A self-propelled workshop table has a gearmotor on each driven axle, and this part anchors the gearmotor's torque arm to the chassis. The chassis member is a 50.8 mm square tube with a 4.76 mm wall, lying parallel to the axle. Measured from the middle of its top face, the torque arm's eye sits 46 mm to the rear and 47 mm up. The arm is 6 mm thick, has an 11 mm hole for an M10 bolt, and lies flat against the part. At peak drive torque the eye pushes with 1.13 kN, forward and 20 degrees downward, or the reverse. 240 are needed a year.

The eye sits behind the tube as well as above it, so the part is a leaning plate: a round eye of 16 mm radius running down to a foot 41 mm wide. The torque arm lies flat beside it, so the plate takes the load almost edge-on.

I cut it by laser from 6.35 mm S235, which welds readily to the tube. The force passes 28.6 mm from the middle of the foot, so it bends the foot with 1,130 x 0.0286 = 32 N m. On a section of 41 x 6.35 mm that is about 18 MPa. The 11 mm hole gives the M10 bolt 1 mm of play, to help the welded lug meet the gearmotor's arm. The laser cuts it to size, so nothing is machined afterwards.

CAD program (build123d, mm):

```python
"""Travel lug. The origin is the middle of the eye, x runs to the rear and z up; the foot stands on the tube's top face, 47 mm below."""

import math
from build123d import *

HEAVY = 4.76
PLATE = 6.35
WHEEL_D = 250
WHEEL_X = 8
AXLE_BLOCK = dict(high=42.9, long=165, wide=48, bolts=121, slot=17, foot=17, hub=41, bore=31.75, ring=(15.9, 22.2), screw=6, seat=62)  # UCP206-20
BEAM_Z = WHEEL_D / 2 + AXLE_BLOCK["high"]
TRAVEL_ARM = 150
TRAVEL_ARM_ANGLE = 110
FRONT_TUBE = 50.8
FRONT_X = -89.4
CLEAR = {3: 3.4, 4: 4.5, 5: 5.5, 6: 6.6, 8: 9, 10: 11, 12: 13.5, 20: 22}
CUT = Mode.SUBTRACT


def polar(r, angle, centre=(0, 0)):
    return centre[0] + r * math.cos(math.radians(angle)), centre[1] + r * math.sin(math.radians(angle))


TRAVEL_EYE = polar(TRAVEL_ARM, TRAVEL_ARM_ANGLE, (WHEEL_X, WHEEL_D / 2))


def row(pitch, count, centre=0):
    return [centre + (k - (count - 1) / 2) * pitch for k in range(count)]


TRAVEL_LUG_H = TRAVEL_EYE[1] - BEAM_Z - FRONT_TUBE
r = 16
foot = row(FRONT_TUBE - 2 * HEAVY, 2, FRONT_X - TRAVEL_EYE[0])
high = TRAVEL_LUG_H
hole = CLEAR[10]
thick = PLATE

with BuildPart() as lug:
    with BuildSketch(Plane.XZ):
        Circle(r)
        Polygon((-r, 0), (foot[0], -high), (foot[1], -high), (r, 0), align=None)
        Circle(hole / 2, mode=CUT)
    extrude(amount=thick / 2, both=True)

result = lug.part
```
